A mower's engine needs a light cover, 300 a year. It fits inside a steel hood frame that we already have. Datum lies on the middle line, 6 mm behind and 5 mm above the frame's front lower corner. Lengths run back from it along the rim, which rises 3 degrees; heights are square to that.

The frame's cheeks have inner faces 580 mm apart. Each offers M5 screws at 110, 400 and 760 mm back, 22 mm up. The panel may be up to 850 mm long. The engine's top comes 30 mm above the rim, 420 back, and needs air to escape above it. The nose panel below rises 20 mm over the middle 260 mm, and reaches 24 mm back.

A flat 2.4 GHz aerial, 70 × 20 mm, is stuck underneath near 690 back and must work through the panel. Expect sun, rain, branches and a hand that leans on it.

The aerial rules out metal, and 300 a year rules out a costly mould. So this is ASA sheet, vacuum-formed over one raised tool to a 2.5 mm wall; it stands up to sun and lets the radio through.

A plain sheet 825 mm long and 576 mm wide would sag under a hand. I therefore step the surface: a raised bonnet in front, a spine about 120 mm high behind, a ledge at each side of the spine, and three tapered beads. The aerial lies under the spine, high above the rim. The sides lean 3 degrees, so the panel leaves its tool.

Two openings of 18 × 130 mm are routed in the step above the engine, to let hot air out. They aren't at the highest point: the spine's crest lies about 35 mm higher, and some hot air stays under it. The front edge is cut back 21 mm over the middle 260 mm, to pass the nose.

Six 9.6 mm holes take rubber well nuts, which bridge the gap of about 3 mm to the cheeks and let the plastic expand in the sun without cracking at its screws.

The part in FreeCAD (millimetres):

```python
"""Hood panel."""

import math

import FreeCAD as App
import Part
from FreeCAD import Vector


def sin(degrees):
    return math.sin(math.radians(degrees))


def cos(degrees):
    return math.cos(math.radians(degrees))


def tan(degrees):
    return math.tan(math.radians(degrees))


SPECK = 0.1
SIDE_Y = 315
HOOD_T = 2.5
HOOD_HALF = 288
HOOD_LONG = 825
DRAFT = 3
HOOD_LINE = ((-12, -19), (18, 28), (35, 37), (426, 93), (450, 82), (545, 98), (850, 39))
BONNET_LINE, BONNET_HALF, BONNET_TILT = ((12, 14), (41, 38.5), (423, 38.5)), 153, 7
SPINE_LINE, SPINE_HALF = ((380, 78), (546, 121), (800, 72), (850, 16)), 96
SHOULDER_LINE, SHOULDER_HALF = ((400, 78), (545, 105), (850, 46)), 116  # the ledge at each side of the spine
HOOD_VENT, HOOD_VENT_AT = (18, 130, 6), (438, 197)  # an opening in the step, at each side
NOSE_RIB = ((100, 0, 47), (422, 0, 77), 6, 24)  # tip, root and their radii
FORK_RIB = ((536, 68, 115), (446, 10, 78), 4, 22)
HOOD_NOTCH = (21, 145, 200)  # depth, half widths
HOOD_SCREW_X, HOOD_SCREW_Z = (110, 400, 760), 22


def rounded(corners, radii):
    """The face inside the corners, each rounded to its own radius."""
    bends = []
    for k, corner in enumerate(corners):
        back = (corners[k - 1] - corner).normalize()
        ahead = (corners[(k + 1) % len(corners)] - corner).normalize()
        half = math.degrees(back.getAngle(ahead)) / 2
        reach = radii[k] / tan(half)
        middle = corner + (back + ahead).normalize() * (radii[k] / sin(half) - radii[k])
        bends.append((corner + back * reach, middle, corner + ahead * reach))
    edges = []
    for k, (start, middle, end) in enumerate(bends):
        if radii[k]:
            edges.append(Part.Arc(start, middle, end).toShape())
        edges.append(Part.LineSegment(end, bends[(k + 1) % len(bends)][0]).toShape())
    return Part.Face(Part.Wire(edges))


def rod(diameter, start, end):
    way = Vector(*end) - Vector(*start)
    return Part.makeCylinder(diameter / 2, way.Length, Vector(*start), way)


WELL_NUT = (9.6, 14, 15)  # body, flange, length
TOOL_FLOOR = -30


def crest(line, blend, inset):
    """The side face of a ridge, so far inside its outline."""
    points = [Vector(x, 0, z) for x, z in (*line, (line[-1][0], TOOL_FLOOR), (line[0][0], TOOL_FLOOR))]
    corners, radii = [], []
    for k, point in enumerate(points):
        before = (point - points[k - 1]).normalize()
        after = (points[(k + 1) % len(points)] - point).normalize()
        inward = Vector(before.z + after.z, 0, -before.x - after.x)
        corners.append(point + inward * (inset / (1 + before.dot(after))))
        if 0 < k < len(line) - 1:
            convex = before.x * after.z < before.z * after.x
            radii.append(blend - inset if convex else blend + inset)
        else:
            radii.append(0)
    return rounded(corners, radii)


def ridge(line, half, draft, blend, edge, inset):
    """A raised form of the hood: line is its crest from the side, half its half width at the highest point, draft the lean of its flanks."""
    top = max(z for _, z in line)
    width = half - inset / cos(draft)
    side = crest(line, blend, inset).translated(Vector(0, -2 * HOOD_HALF, 0))
    form = side.extrude(Vector(0, 4 * HOOD_HALF, 0))
    section = [
        Vector(-2 * HOOD_LONG, way * (width + (top - z) * tan(draft)), z)
        for way, z in ((1, TOOL_FLOOR - 5), (1, top + 5), (-1, top + 5), (-1, TOOL_FLOOR - 5))
    ]
    flanks = Part.Face(Part.makePolygon(section + section[:1])).extrude(Vector(4 * HOOD_LONG, 0, 0))
    form = form.common(flanks).removeSplitter()
    edges = [
        e for e in form.Edges
        if abs(e.CenterOfMass.y) > SPECK
        and line[0][0] + inset + SPECK < e.CenterOfMass.x < line[-1][0] - inset - SPECK
        and e.CenterOfMass.z > TOOL_FLOOR + 5
    ]
    return form.makeFillet(edge - inset, edges)


def rib(tip, root, tip_radius, root_radius, inset):
    """A tapered bead with round ends."""
    tip, root = Vector(*tip), Vector(*root)
    small, large = tip_radius - inset, root_radius - inset
    length = (root - tip).Length
    way = (root - tip).normalize()
    down = way.cross(way.cross(Vector(0, 0, 1))).normalize()
    lean = math.degrees(math.acos((small - large) / length))

    def at(centre, radius, degrees):
        return centre + way * (radius * cos(degrees)) + down * (radius * sin(degrees))

    profile = Part.Wire([
        Part.Arc(at(root, large, 0), at(root, large, lean / 2), at(root, large, lean)).toShape(),
        Part.LineSegment(at(root, large, lean), at(tip, small, lean)).toShape(),
        Part.Arc(at(tip, small, lean), at(tip, small, (lean + 180) / 2), at(tip, small, 180)).toShape(),
        Part.LineSegment(at(tip, small, 180), at(root, large, 0)).toShape(),
    ])
    bead = Part.Face(profile).revolve(tip, way, 360)
    if bead.Volume < 0:
        bead.reverse()
    return bead


def hood_form(inset):
    """The hood as a solid, so far inside its outer face."""
    form = ridge(HOOD_LINE, HOOD_HALF - HOOD_LINE[5][1] * tan(DRAFT), DRAFT, 14, 9, inset)
    bonnet = ridge(BONNET_LINE, BONNET_HALF, 52, 14, 10, inset)
    parts = [
        bonnet.rotated(Vector(0, 0, 0), Vector(0, 1, 0), -BONNET_TILT),
        ridge(SHOULDER_LINE, SHOULDER_HALF, 25, 14, 5, inset),
        ridge(SPINE_LINE, SPINE_HALF, 25, 20, 7, inset),
        rib(*NOSE_RIB, inset),
    ]
    for way in (-1, 1):
        parts.append(rib(*[(x, way * y, z) for x, y, z in FORK_RIB[:2]], *FORK_RIB[2:], inset))
    for part in parts:
        form = form.fuse(part).removeSplitter()
    return form


def hood_notch():
    depth, narrow, wide = HOOD_NOTCH
    corners = [Vector(-10, -wide - 26, 0), Vector(depth, -narrow, 0), Vector(depth, narrow, 0), Vector(-10, wide + 26, 0)]
    return rounded(corners, [0, 80, 80, 0])


def hood_vent(side):
    long, wide, radius = HOOD_VENT
    x, y = HOOD_VENT_AT[0], side * HOOD_VENT_AT[1]
    corners = [Vector(x + i * long / 2, y + j * wide / 2, 0) for i, j in ((-1, -1), (1, -1), (1, 1), (-1, 1))]
    return rounded(corners, [radius] * 4)


panel = hood_form(0).cut(hood_form(HOOD_T))
panel = panel.common(Part.makeBox(HOOD_LONG + 20, 2 * SIDE_Y, 200, Vector(-20, -SIDE_Y, 0)))
panel = panel.cut(hood_notch().extrude(Vector(0, 0, 60)))
for side in (-1, 1):
    panel = panel.cut(hood_vent(side).extrude(Vector(0, 0, 200)))
for x in HOOD_SCREW_X:
    for way in (-1, 1):
        panel = panel.cut(rod(WELL_NUT[0], (x, way * (HOOD_HALF - 8), HOOD_SCREW_Z), (x, way * SIDE_Y, HOOD_SCREW_Z)))

result = panel.removeSplitter()
Part.show(result)
```
